In a servo motor's stator, something must insulate the copper from the iron in each of twelve slots. Sizes are in mm, along and across a tooth's centre line from the motor's axis; teeth are 30 degrees apart.
- Tooth flanks lie 2.75 from the centre line. The tip's shoulder is at 19.7 and runs 1.39 out from the flank. The slot's floor is at 29.0. Corners have a 0.5 radius.
- The stack is 42 long. At both ends plastic caps continue each tooth, 5.4 wide and 2.3 high, and the coil bends over them.
- A winding needle up to 1.2 thick works through the slot's mouth, which is 2.2 wide.
- After winding, a plastic wedge with wings 0.5 thick slides in between the coils and the insulation behind the tips, and closes the mouth.
- The winding sees up to 680 V to the earthed iron, and about 145 °C.
- 240,000 a year.

The slot has one section over its whole length, so a drawn channel sawn to length does the job. PPSU keeps its strength at 145 °C.

The channel follows the slot's floor, both flanks and the undersides of the tips. A 0.45 mm wall sees 680 / 0.45 = 1.5 kV/mm at most, well within the plastic's strength. It does cost copper room, more than a folded film would.

Its two lips end 1.65 mm out from the tooth's flank, so they pass the iron's edge by about 0.26 mm. They still leave an opening of 1.7 mm for the needle. The finished coils reach some 0.5 mm past the lips' ends, and there the wedge keeps the wire off the bare tips.

The piece is 45 mm long. It stands 1.5 mm out at each end beside the caps, so no iron edge is bare where the coil turns. Outer corners have the slot's 0.5 mm radius, and inner ones 0.2.

The channel's outside keeps 0.05 mm clear of the slot's floor, flanks and tips. At exactly the slot's size it would have no play to slide in, and a profile that comes out slightly large would jam or be scraped by the sheets' edges. The inside lies 0.5 mm from the iron, so the play comes off the wall and takes no more room from the copper.

The model, in CadQuery:

```python
"""Slot liner."""

import math
import cadquery as cq

TEETH = 12
SHEET = 0.35
SHEETS = 120
STACK = SHEET * SHEETS
TOOTH_W = 5.5
TOOTH_TIP = 19.7
TOOTH_ROOT = 29
SLOT_R = 0.5
LINER_T, LINER_R, LINER_OVER, LINER_LIP = 0.5, 0.2, 1.5, 1.65  # a drawn channel, whose lips reach past the teeth's tips
LINER_PLAY = 0.05  # off the channel's outside, so that it slides in; the wall is LINER_T less this


def slope(length, degrees):
    return length * math.tan(math.radians(degrees))


HALF_PITCH = 180 / TEETH


def from_tooth(along, across):
    """A point of the slot that lies along X, measured from the tooth below it."""
    c, s = math.cos(math.radians(HALF_PITCH)), math.sin(math.radians(HALF_PITCH))
    return along * c + across * s, across * c - along * s


def slot_wall(inset=0.0):
    """One side of that slot: behind the tooth's tip, along its flank, and the middle of the slot's floor."""
    flank, tip, root = TOOTH_W / 2 + inset, TOOTH_TIP + inset, TOOTH_ROOT - inset
    return [from_tooth(tip, TOOTH_W / 2 + LINER_LIP), from_tooth(tip, flank), from_tooth(root, flank), from_tooth(root, slope(root, HALF_PITCH))]


def channel(inset):
    """Both sides of the slot, from lip to lip."""
    side = slot_wall(inset)
    return side + [(x, -y) for x, y in reversed(side[:-1])]


def at_bends(points):
    """Picks the upright edges at the bends, leaving out the lips' ends."""
    return lambda e: any(math.hypot(e.Center().x - x, e.Center().y - y) < 1e-3 for x, y in points[1:-1])


outer, inner = channel(LINER_PLAY), channel(LINER_T)

liner = (
    cq.Workplane("XY")
    .polyline(outer + inner[::-1])
    .close()
    .extrude(STACK + 2 * LINER_OVER)
)
liner = liner.edges("|Z").filter(at_bends(outer)).fillet(SLOT_R)
liner = liner.edges("|Z").filter(at_bends(inner)).fillet(LINER_R)

result = liner
```
